This arm takes one hip drive's 37.8 N m to the leg's hinge; the thigh pushes back with 170 N fore and aft, 222 mm down and 75 mm inboard. x runs down the leg from the hip axis, z outward. Outside radius 30, free room is z 0 to 8, less a rim (radius 44.8 to 46, z to 2.5) and the tips of three M3 screws of the belt and the cover (radius 39 to 43), which end at z 0 and may stand slightly proud. An encoder fills radius 10 to z 3.3, and its board's corners reach radius 13.3 up to z 1.6. The hub ends at z 7: diameter 50.8, bearing ring to clamp at z 9.15, 5.5 mm pins on a 36 mm circle at 0°, 120°, 240°, M4 threads midway on 38 mm. Hinge leaf on z 7: M4 at x 57.5, y ±9.5; 3 mm dowels at x 55, y ±16. The hinge's pin is at x 70, z 12; the thigh bar beyond it, whose end face stands at x 71.6 when straight, must stop against the arm's end at 20° inward. Buffers (radius 29.5 to 45.5, z 0 to 6.35) with radial faces 123° ahead and 53° behind must stop it at 100.5° and 30.5°, and push back with up to 3 kN at radius 37. Ten a year.

The arm is a 4 mm plate, z 3 to 7, milled from 7075-T6 in two set-ups. Each pin carries 37.8 / (3 × 0.018) = 700 N, which is 32 MPa in its hole. A buffer's 3 kN at radius 37 asks more: 111 N m, so 2060 N a pin. It also pushes the arm sideways, and since the pins have less play than the collar, they may have to bear that too: the one nearest the buffer then carries 2060 + 2/3 × 3000 × cos 22.5° = 3900 N, which is 177 MPa in its hole, still far below the 500 MPa or so at which 7075-T6 yields. The inboard push twists the 38 mm wide plate with 12.8 N m, or about 68 MPa.

Both buffer angles leave 22.5° from the arm's centreline, so its flanks are radial at that angle and land flat. There the neck is thickened down to z 0.5, to use nearly the buffer's full height. The thick part ends at radius 44.3, inside the rim, and its outer end is stepped by 1 mm.

A collar 2.20 mm high fits over the hub's 50.8 mm diameter, centres the arm and clamps the bearing ring. The step from the hub's end to the ring is 2.15 mm at nominal sizes, and a collar only that high would leave a ring a few hundredths narrow loose. So it stands 0.05 mm higher, and the M4 screws press it on the ring before the plate meets the hub. Since a narrow ring deepens the step, each collar is milled to 0.05 mm more than the step measured on its own hub with its bearing. The pin holes are reamed to 5.55 mm, so that all three pins go in once the collar has centred it. A 24 mm window clears the encoder, and four 8 mm holes save weight.

The part in FreeCAD (millimetres):

```python
"""Output arm."""

import math
import FreeCAD as App
import Part
from FreeCAD import Vector

ADDUCTION = 20
CLEAR = {3: 3.4, 4: 4.5}  # clearance holes by thread
DOWEL_PLAY = 0.02
SEAT_CORNER = 2.2
MODULE = 0.8
SUN_TEETH = 16
PLANET_TEETH = 29
ORBIT = MODULE * (SUN_TEETH + PLANET_TEETH) / 2
ARM_Z, ARM_T, ARM_W, ARM_HEAD, ARM_WINDOW = 3, 4, 38, 56, 24
ARM_FLARE, ARM_NECK_Z, ARM_NECK = 22.5, 0.5, (23, 44.3)  # the neck widens by this angle a side, and meets the buffers with its whole height
ARM_STEP_R, ARM_STEP = 38.5, 1  # the neck's outer end is stepped, to pass over the tips of the belt's and the cover's screws
ARM_RELIEF, ARM_RELIEF_ANGLES = 8, (90, 150, 210, 270)  # to save weight
MAIN_BEARING = 50.8, 63.5, 6.35  # four-point thin section bearing
RING_Z = 15.5
BEARING_Z = RING_Z - MAIN_BEARING[2]
RING_NIP = 0.05  # the collar is higher by this than the step from hub to ring, as measured on each hub with its bearing
HUB_Z = ARM_Z + ARM_T
HUB_TOP = 16.5
HUB_SHOULDER = 54
HUB_SCREW_R = 19
ARM_PIN_HOLE = 5.55  # reamer of 7/32 inch: the pilot centres the arm, and its three pins find their holes when their distances are 0.03 off
HINGE_AT = 70
KNUCKLE = 10
HINGE_HOLES = (12.5, 9.5)
HINGE_DOWEL, HINGE_DOWEL_AT = 3, (15, 16)
HINGE_GAP = (KNUCKLE / 2 + ARM_T) * math.tan(math.radians(ADDUCTION / 2))  # arm and bar meet here, as the inward stop


def sin(degrees):
    return math.sin(math.radians(degrees))


def cos(degrees):
    return math.cos(math.radians(degrees))


def polar(r, degrees):
    return r * cos(degrees), r * sin(degrees)


def hinge_holes(side, at=HINGE_HOLES):
    return [(HINGE_AT + side * at[0], y) for y in (-at[1], at[1])]


def hinge_dowels(side):
    return hinge_holes(side, HINGE_DOWEL_AT)


def arm_plan(z, height):
    """The arm's outline, as a prism."""
    end, shoulder = HINGE_AT - HINGE_GAP, ARM_W / 2 * cos(ARM_FLARE) / sin(ARM_FLARE)
    points = [(0, 0), (shoulder, -ARM_W / 2), (end, -ARM_W / 2), (end, ARM_W / 2), (shoulder, ARM_W / 2), (0, 0)]
    outline = Part.makePolygon([Vector(x, y, z) for x, y in points])
    plan = Part.Face(outline).extrude(Vector(0, 0, height))
    plan = plan.fuse(Part.makeCylinder(ARM_HEAD / 2, height, Vector(0, 0, z))).removeSplitter()
    corners = [e for e in plan.Edges if e.BoundBox.ZLength > height / 2 and e.CenterOfMass.x > 1]
    plan = plan.makeFillet(SEAT_CORNER, corners)
    return plan.cut(Part.makeCylinder(ARM_WINDOW / 2, height + 2, Vector(0, 0, z - 1)))


def arm_neck(z, height, reach=ARM_NECK[1]):
    """The space that the neck may fill, out to its reach."""
    x = ARM_NECK[0]
    y = math.sqrt(reach**2 - x**2)
    low, high = Vector(x, -y, z), Vector(x, y, z)
    tip = Part.Arc(low, Vector(reach, 0, z), high).toShape()
    back = Part.LineSegment(high, low).toShape()
    return Part.Face(Part.Wire([tip, back])).extrude(Vector(0, 0, height))


def holes(diameter, places):
    return [Part.makeCylinder(diameter / 2, HUB_TOP, Vector(x, y, 0)) for x, y in places]


plate = Part.makeBox(2 * HINGE_AT, 2 * HINGE_AT, ARM_T, Vector(-HINGE_AT, -HINGE_AT, ARM_Z))
neck = arm_neck(ARM_NECK_Z + ARM_STEP, ARM_Z - ARM_NECK_Z - ARM_STEP)
root = arm_neck(ARM_NECK_Z, ARM_STEP, ARM_STEP_R)
levels = plate.fuse(neck).fuse(root).removeSplitter()
arm = arm_plan(ARM_NECK_Z, HUB_Z - ARM_NECK_Z).common(levels)

# centres on the hub and clamps the bearing's inner ring
collar_height = BEARING_Z - HUB_Z + RING_NIP
collar = Part.makeCylinder(HUB_SHOULDER / 2, collar_height, Vector(0, 0, HUB_Z))
collar = collar.cut(Part.makeCylinder(MAIN_BEARING[0] / 2 + 0.03, collar_height, Vector(0, 0, HUB_Z)))
arm = arm.fuse(collar).removeSplitter()

cutters = holes(ARM_PIN_HOLE, [polar(ORBIT, a) for a in (0, 120, 240)])
cutters += holes(CLEAR[4], [polar(HUB_SCREW_R, a) for a in (60, 180, 300)])
cutters += holes(ARM_RELIEF, [polar(HUB_SCREW_R, a) for a in ARM_RELIEF_ANGLES])
cutters += holes(4, hinge_holes(-1))
cutters += holes(HINGE_DOWEL + DOWEL_PLAY, hinge_dowels(-1))
arm = arm.cut(Part.makeCompound(cutters))

result = arm
Part.show(result)
```
